The left guide of a moving bridge needs a beam under it, on a granite slab 2,500 mm long. All rail seats, the right guide's included, must be parallel within 15 µm.

Datum: slab top, middle of the beam; x inboard, y rearward.

- **Slab:** seven M16 bolts 390 mm apart, at x = -15 and +15 in turn, from -15. Each pulls 31 kN through a 30 mm washer. Two 20 mm dowels stand 20 mm proud at x = 30, y = ±1,035. They place the beam, which is then aligned.
- **Rails:** two, at x = ±80, 225 mm up, with M4 screws every 60 mm from y = -1,305 to 1,275. Their blocks are 34 mm wide.
- **Buffers:** at y = ±1,370, four M8 each on 120 x 60 mm, the upper pair 15 mm below the seats. The front one also takes two M4 from above, level with the seats, at x = 0, y = -1,350 and -1,318.
- **Switches:** four M4 inboard, 55 mm below the seats, at y = ±1,180 and ±1,230.

The bridge weighs up to 4 kN. Clean room, 20 ±1 °C; 30 a year.

I make the beam of granite, like the slab under it, so both grow alike with temperature. It is diamond milled and drilled, then lapped to the same height as the beam of the right guide.

The blocks span 160 + 34 = 194 mm, so the beam is 200 mm wide. The buffers set its length at 2,740 mm, which overhangs the slab by 120 mm at each end. Each nose is 90 mm deep at its tip and slopes down to the full 225 mm at the slab's edge, where bending is greatest.

The bolts pass through 18 mm holes between the rails, with heads sunk in 35 mm counterbores. Under a washer, 31 kN on 452 mm² makes 69 MPa, which granite bears.

The front dowel enters a 20.1 mm hole, the rear one a slot 26 mm long. The slot absorbs errors in spacing, and the play leaves room to align.

Rails, switches and buffers screw into bonded inserts, for which the stone has blind holes. Most edges are bevelled 2 mm against chipping.

The model, in build123d:

```python
"""Left beam."""

from build123d import *

CLEAR = {4: 4.5, 5: 5.5, 6: 6.6, 8: 9, 10: 11, 12: 13.5, 16: 18}
SLAB_L = 2500
SLAB_T = 220
BEAM_W, BEAM_H, NOSE_L, NOSE_H, ARRIS = 200, 225, 120, 90, 2
BEAM_BOLT_PITCH, BEAM_BOLT_STAGGER, BEAM_BORE_D = 390, 15, 35
BEAM_BORE_DEEP = 40
DOWEL_X = 30
DOWEL_Y = 1035
PILOT_D, PILOT_DEEP, PILOT_SLOT = 20.1, 25, 26  # a hole and a slot under each beam take the dowels dry
NOSE_INSERT_X, NOSE_INSERT_DROPS, BUFFER_INSERT_Y = 60, (15, 75), (-1350, -1318)
SWITCH_INSERTS = [(y, 55) for y in (-1230, -1180, 1180, 1230)]  # y, drop from the top
SCALE_INSERTS = [(-1035 + 420 * i + dy, 17) for i in range(6) for dy in (0, 60)]  # the whole stroke; midway between the rail's inserts
RAIL_X = 80
RAIL_PITCH = 60
RAIL_HOLES = 44
RAIL_FIRST = -1305
NOSE_Y = -SLAB_L / 2 - NOSE_L
RAIL_YS = [RAIL_FIRST + RAIL_PITCH * i for i in range(RAIL_HOLES)]
INSERT_SUNK, GLUE_ROOM = 0.3, 2
INSERTS = {"M4": (10, 42, 4, 12), "M6": (12, 52, 6, 16), "M8": (15, 65, 8, 20), "M16": (28, 100, 16, 38),
           "M6 short": (12, 15, 6, 9), "M24": (36, SLAB_T - 2 * INSERT_SUNK, 24, 45)}
FRONT = Rot(90, 0, 0)
REAR = Rot(-90, 0, 0)
SIDES = (-1, 1)


def at(points, z=0, turn=Rot()):
    return [Pos(x, y, z) * turn for x, y in points]


def socket(kind):
    """Diameter and depth of an insert's blind hole."""
    hole, length, *_ = INSERTS[kind]
    return hole, length + GLUE_ROOM


def beam_bolts(side):
    return [(side * BEAM_BOLT_STAGGER * (1 if i % 2 else -1), i * BEAM_BOLT_PITCH) for i in range(-3, 4)]


def beam_dowels(side):
    return [(-side * DOWEL_X, j * DOWEL_Y) for j in SIDES]


def beam_inserts(side):
    """Mouths of a beam's inserts by kind, z out of the stone. The right beam also takes the scale."""
    top = [(i * RAIL_X, y) for i in SIDES for y in RAIL_YS] + [(0, y) for y in BUFFER_INSERT_Y]
    ends = Pos(0, NOSE_Y) * FRONT, Pos(0, -NOSE_Y) * REAR  # for the buffers that come with bridge and drives
    inner = SWITCH_INSERTS + (SCALE_INSERTS if side > 0 else [])
    return {"M4": at(top, BEAM_H) + [Pos(-side * BEAM_W / 2, y, BEAM_H - drop) * Rot(0, -side * 90, 0) for y, drop in inner],
            "M8": [Pos(i * NOSE_INSERT_X, 0, BEAM_H - drop) * end for end in ends for i in SIDES for drop in NOSE_INSERT_DROPS]}


side = -1

front, rear = beam_dowels(side)
with BuildPart() as beam:
    with BuildSketch(Plane.YZ):
        Polygon((0, 0), (0, BEAM_H), (NOSE_Y, BEAM_H), (NOSE_Y, BEAM_H - NOSE_H), (-SLAB_L / 2, 0), align=None)
        mirror(about=Plane.YZ)
    extrude(amount=BEAM_W / 2, both=True)
    knees = beam.edges().filter_by(Axis.X).sort_by(Axis.Z)[:4]
    chamfer(beam.edges() - knees, ARRIS)
    with Locations(at(beam_bolts(side), BEAM_H)):
        CounterBoreHole(CLEAR[16] / 2, BEAM_BORE_D / 2, BEAM_BORE_DEEP)
    with BuildSketch():
        with Locations(front):
            Circle(PILOT_D / 2)
        with Locations(rear):
            SlotOverall(PILOT_SLOT, PILOT_D, rotation=90)
    extrude(amount=PILOT_DEEP, mode=Mode.SUBTRACT)
    for kind, mouths in beam_inserts(side).items():
        hole, depth = socket(kind)
        with Locations(mouths):
            Hole(hole / 2, depth)

result = beam.part
```
